This part closes the lower end of a vertical centrifuge motor and carries its lower bearing. Depths count down from the stator's end face.

- Stator: 120 mm across, to be centred. Its windings reach depth 22, between 76 and 106 mm across. Four M6 tie screws stand on radius 68.
- Mounting plate: 6 mm thick with a 124.6 mm hole, from depth 4 to 10. It is clamped by the same screws.
- Bearing 6204 (20 × 47 × 14), upper face at depth 25. Below it a wave spring, 46.5 mm outside and 5.5 mm high when fitted, pushes the outer ring up with 350 N. The ring must slide.
- Encoder: 68 mm flange at depth 48, two M3 screws on radius 30.
- A rubber band, 121 mm inside and 22 mm high, sits round the part with its middle at depth 42. It must not slip off.
- Cooling air passes down through the part.
- The motor hangs on soft mounts and needs ballast here: 2.8 to 3.5 kg. Keep above depth 75.
- 200 a year.

Ballast settles the material. Cast iron in a thick body, 124 mm across and reaching depth 66, weighs about 3.2 kg; aluminium of that shape would weigh just over 1 kg. It is turned from solid, so stator register and bearing seat are cut true to each other, and then phosphated.

The 150 mm flange carries the tie screws and rests on the mounting plate. A 120.04 mm register, 4 mm deep, centres the stator. The 112 mm bore clears the windings by 3 mm all round and in depth.

The bearing seat is 47.01 mm, so the spring can slide the ring. It is 19.5 mm deep: 14 for the bearing and 5.5 for the spring, which stands on a 3.5 mm lip. A 72 mm recess sinks the encoder's seat to depth 48 while the iron round it goes on down. Six 14 mm holes on radius 46 let air through. A groove 1.5 mm deep holds the rubber band.

The part in CadQuery (millimetres):

```python
"""Lower shield, drawn upside down: z is the depth below the stator's end face."""

from math import cos, radians, sin
import cadquery as cq

WAIST_Z = 290
CLEARANCE = {3: 3.4, 4: 4.5, 5: 5.5, 6: 6.6, 8: 9, 10: 11}
LOAD_T = 4
LOAD_Z = WAIST_Z + LOAD_T
CLAMP_ANGLES = (45, 135, 225, 315)
STACK_D = 120
STACK_Z = 334
SHIELD_FLANGE_D, SHIELD_FLANGE_T, SHIELD_D, SHIELD_BORE, SHIELD_SPIGOT = 150, 8, 124, 112, 4
LOWER_SHIELD = dict(floor=25, bearing=(20, 47, 14), fit=0.01, seat=19.5, lip_d=28, end=48, roof=66, vents=range(0, 360, 60))  # depths from the stack; seat H7
ENCODER_ROOM, SHIELD_VENT_R, SHIELD_VENT_D, SHIELD_TAP_R, TIE_R = 72, 46, 14, 30, 68
SNUBBER_D, SNUBBER_T, SNUBBER_H = 129, 4, 22  # the rubber band's outside, thickness and height
SNUBBER_Z = (WAIST_Z + LOAD_Z - SNUBBER_H) / 2


def polar(r, angle):
    return r * cos(radians(angle)), r * sin(radians(angle))


def holes(d, places, start, end):
    return cq.Workplane("XY", origin=(0, 0, start)).pushPoints(places).circle(d / 2).extrude(end - start)


def turned(points):
    """Revolves an outline of (radius, z) about the z axis."""
    return cq.Workplane("XZ").polyline(points).close().revolve(360, (0, 0), (0, 1))


def shield_profile(size):
    """Outside and bore, (radius, z), both from the rim. The bearing's boss is sunk in the roof."""
    floor, seat_r, roof, end = size["floor"], (size["bearing"][1] + size["fit"]) / 2, size["roof"], size["end"]
    rim, stop, flange = -SHIELD_SPIGOT, floor + size["seat"], SHIELD_FLANGE_T - SHIELD_SPIGOT
    outside = [(SHIELD_FLANGE_D / 2, rim), (SHIELD_FLANGE_D / 2, flange), (SHIELD_D / 2, flange), (SHIELD_D / 2, roof - 1), (SHIELD_D / 2 - 1, roof),
               (ENCODER_ROOM / 2, roof), (ENCODER_ROOM / 2, end)]
    bore = [(STACK_D / 2 + 0.52, rim), (STACK_D / 2 + 0.02, rim + 0.5), (STACK_D / 2 + 0.02, 0), (SHIELD_BORE / 2, 0), (SHIELD_BORE / 2, floor),
            (seat_r + 0.5, floor), (seat_r, floor + 0.5), (seat_r, stop), (size["lip_d"] / 2, stop), (size["lip_d"] / 2, end)]
    return outside, bore


def end_shield(size):
    """The face that bears on the stack lies at z = 0, the bearing above it."""
    outside, bore = shield_profile(size)
    return (
        turned(outside + bore[::-1])
        .cut(holes(CLEARANCE[6], [polar(TIE_R, a) for a in CLAMP_ANGLES], -SHIELD_SPIGOT, size["end"]))
        .cut(holes(SHIELD_VENT_D, [polar(SHIELD_VENT_R, a) for a in size["vents"]], 0, size["roof"]))
    )


def snubber_section():
    r = SNUBBER_D / 2
    return [(r - SNUBBER_T, 0), (r, 0), (r, SNUBBER_H), (r - SNUBBER_T, SNUBBER_H)]


result = (
    end_shield(LOWER_SHIELD)
    .cut(turned([(r, STACK_Z - SNUBBER_Z - z) for r, z in snubber_section()]))
    .cut(holes(3, [(0, -SHIELD_TAP_R), (0, SHIELD_TAP_R)], LOWER_SHIELD["end"] - 9, LOWER_SHIELD["end"]))
)
```
